- Task: one of two pillars that hang a soft PTFE needle block under a metal plate and locate it, without the fastening squeezing the PTFE.
- Datum: the pillar's axis; z = 0 on the block's top face.
- Plate: underside at z 12, with a 5.05 mm hole 3.5 deep and an M3 thread above it.
- Block: 5.02 mm bore down to z -20, then 7.3 mm wide to its underside at z -36, where an M3 screw with a 7 mm washer enters.
- The nearest neighbour, a needle fitting of 8 mm, has its axis 10.3 mm away.
- Load: 17 N upward when a seal is pierced, 81 N if the lift stalls.
- Warm, dry gas path nearby; must not rust.
- 500 a year.

PTFE creeps under a tight screw, so the screw's force must run through metal. I turn a stainless 303 sleeve, 35.2 mm long, with a 3.2 mm bore for the M3 screw. Its lower spigot, 5 mm across and 20.2 mm long, fills the block's bore and stands 0.2 mm out of the ledge. The washer bears on the spigot's end alone, so that the PTFE is only held, not clamped. A 20 mm spigot, level with the ledge, misses that: the washer also touches the ledge, and 30 K of warming makes 20 mm of PTFE grow about 0.07 mm more than the steel, so it is squeezed, as it is whenever the ledge is cut a little thick. With the longer spigot the block has about 0.2 mm of play along the pillar, and 0.13 mm when warm, which does the needle no harm.

Between block and plate the body is 7 mm across and 12 mm long, which leaves 2.8 mm to the needle fitting. Its shoulder takes the piercing force from the block: 17 N on 18.8 mm² is 0.9 MPa, and 4.3 MPa at a stall. A 3 mm spigot on top centres the pillar in the plate and stays clear of the hole's floor.

The spigot's section is 11.6 mm², so 1 kN of screw tension gives 86 MPa. Bright bar needs no finish.

CAD program (FreeCAD, mm):

```python
"""Block hanger. Its spigot locates the block and takes the screw's whole force, so that no PTFE is clamped. The origin is the block's top."""

import FreeCAD as App
import Part
from FreeCAD import Vector

BLOCK_DROP = 12
HANGER_D = 7
HANGER_SPIGOT = 5
HANGER_GRIP = 20.2  # The block's ledge is at z -20, so the washer stays clear of it
HANGER_PILOT = 3
CHAMFER = 0.3  # At both spigots' ends

r, spigot, top = HANGER_D / 2, HANGER_SPIGOT / 2, BLOCK_DROP + HANGER_PILOT
points = [(1.6, -HANGER_GRIP), (spigot - CHAMFER, -HANGER_GRIP), (spigot, CHAMFER - HANGER_GRIP), (spigot, 0), (r, 0), (r, BLOCK_DROP),
          (spigot, BLOCK_DROP), (spigot, top - CHAMFER), (spigot - CHAMFER, top), (1.6, top)]
profile = Part.makePolygon([Vector(x, 0, z) for x, z in points + points[:1]])
hanger = Part.Face(profile).revolve(Vector(0, 0, 0), Vector(0, 0, 1), 360)

result = hanger
Part.show(result)
```
